A removable wing slides onto a UAV's body and must catch by itself, then come free when a finger presses the catch's inboard end. Design the moving lever.

Datum: x outboard from the joint, z up, with z 0 at the top of the latch frame. The frame is 14.2 wide inside and runs from x -21.6 to x 21.6. A 2 mm steel pin crosses it at x -7, z -4.8. The shut lever rests on a sill at x -2 to 0, z -2.2. The wing brings a bar from x 4 to 9, with its top at z -2.5 and its leading edge sloped. A torsion spring round the pin, 3.8 across and about 4 wide, holds the outboard end down. The frame allows 12 degrees of turn.

The wing pulls outboard with about 10 N on each latch. Twelve a year.

The lever is a flat bar 2.2 thick and 13.7 wide, which leaves 0.25 each side in the frame. It reaches from x -20.7, where the finger presses, to x 21.2.

Its hook drops behind the bar at x 9.3 and ends at z -4.8, so it overlaps the bar by 2.3. At 12 degrees the hook's edge rises 16.3 × sin 12° = 3.4 and clears the bar by 1.1. The bar bears on the hook above the pin's height, so the wing's pull turns the hook down, not open. Behind the hook a ramp 5.5 long lifts the lever as the wing slides on.

Two lugs with 2.3 bores hold the pin, and the 5.6 gap between them takes the spring.

It is printed in PETG lying on its side. The layers then run round the hook, and the pull does not peel them apart.

The part in FreeCAD (millimetres):

```python
"""Latch lever."""

import FreeCAD as App
import Part
from FreeCAD import Vector

SLIDE_PLAY = 0.3  # on the diameter of the pin's bores
PIN_D = 2
LATCH_L = 48
LATCH_W = 19
LATCH_H = 9
LATCH_WALL = 2.4
LEVER_T = 2.2
LEVER_TAIL = 13.7
PIVOT = (-7, -4.8)
CATCH = (4, 9)  # the keeper's bar
LUG_R = 2.6

tail, nose, hook = PIVOT[0] - LEVER_TAIL, LATCH_L / 2 - LATCH_WALL - 0.4, CATCH[1] + 0.3
half_width = LATCH_W / 2 - LATCH_WALL - 0.25

corners = [
    (PIVOT[0] + LUG_R, PIVOT[1]),
    (PIVOT[0] + LUG_R, -LEVER_T),
    (hook, -LEVER_T),
    (hook, PIVOT[1]),
    (hook + 2.5, PIVOT[1]),
    (hook + 8, -LEVER_T),
    (nose, -LEVER_T),
    (nose, 0),
    (tail, 0),
    (tail, -LEVER_T),
    (PIVOT[0] - LUG_R, -LEVER_T),
    (PIVOT[0] - LUG_R, PIVOT[1]),
]
points = [Vector(x, -half_width, z) for x, z in corners]
lug_bottom = Vector(PIVOT[0], -half_width, PIVOT[1] - LUG_R)
lug_arc = Part.Arc(points[-1], lug_bottom, points[0]).toShape()
outline = Part.Wire(Part.makePolygon(points).Edges + [lug_arc])
lever = Part.Face(outline).extrude(Vector(0, 2 * half_width, 0))

bore = Part.makeCylinder(
    (PIN_D + SLIDE_PLAY) / 2,
    2 * half_width + 2,
    Vector(PIVOT[0], -half_width - 1, PIVOT[1]),
    Vector(0, 1, 0),
)
lever = lever.cut(bore)

coil_room = Part.makeBox(6, 5.6, LATCH_H - LEVER_T, Vector(PIVOT[0] - 3, -2.8, -LATCH_H))
lever = lever.cut(coil_room)  # room for the coil

result = lever.removeSplitter()
Part.show(result)
```
